A gas valve block is put together on the bench, then slid sideways into a cabinet and fixed. This part joins the block to the cabinet's floor. Points are (x,y) from the machine's centre line and the valves' axis; y runs rearward.

- Block: flat underside from x 40 to 168 and y -14 to 22, with M4 threads at (108,12) and (138,12). With valves and fittings it weighs about 0.7 kg.
- Fittings up to 14.3 mm across flats leave the block's rear at x 93, 123 and 153, 12.7 mm above its underside.
- Cabinet: M4 standoffs, 20 mm long and 7.1 mm across, at (93,-21), (153,-21), (108,30) and (138,30). They are pressed through the 1.5 mm floor, flush below, and stand 18.5 mm above it.
- Once the block is in place, its fixing to the cabinet can be reached only from above.
- Indoor air. 150 a year.

The block's threads face down, but in the cabinet a screwdriver comes only from above. A plate between the two solves this: it is screwed to the block from below on the bench, and to the standoffs from above in the cabinet.

It is a flat piece of 5052, 3 mm thick, laser cut and tumbled, 88 x 65 mm with 3 mm corner radii. The load is only 7 N, and the screw heads below have 18.5 mm of room.

All six holes are 4.5 mm for M4. The four for the standoffs lie outside the block's outline, and the rear pair falls midway between the fittings, so the driver passes straight down.

The plate starts at x 80 and leaves the block's left end overhanging. The heavy valves sit at the right, between the standoffs, so the rest needs no support.

CAD program (OpenSCAD, mm):

```openscad
// Gas plate.

$fn = 96;

CLEAR_4 = 4.5;
PORT_X = 55;
GAS_X = [123, 153];
VENT_X = 93;
GAS_PLATE_T = 3;
MANIFOLD_X = [PORT_X - 15, GAS_X[1] + 15];
MANIFOLD_FEET = [[108, 12], [138, 12]];
GAS_POSTS = [[93, -21], [153, -21], [108, 30], [138, 30]];  // about the manifold
GAS_EDGE = 7;
CORNER_R = 3;
eps = 0.01;

module block(xs, ys, zs, r) {
    translate([xs[0], ys[0], zs[0]])
        linear_extrude(zs[1] - zs[0])
            offset(r = r) offset(delta = -r)
                square([xs[1] - xs[0], ys[1] - ys[0]]);
}

module drill(d, points, depth) {
    for (p = points)
        translate([p[0], p[1], -depth - eps])
            cylinder(d = d, h = depth + 2 * eps);
}

difference() {
    block([VENT_X - 13, MANIFOLD_X[1]],
          [GAS_POSTS[0][1] - GAS_EDGE, GAS_POSTS[3][1] + GAS_EDGE],
          [-GAS_PLATE_T, 0],
          CORNER_R);
    drill(CLEAR_4, concat(GAS_POSTS, MANIFOLD_FEET), GAS_PLATE_T);
}
```
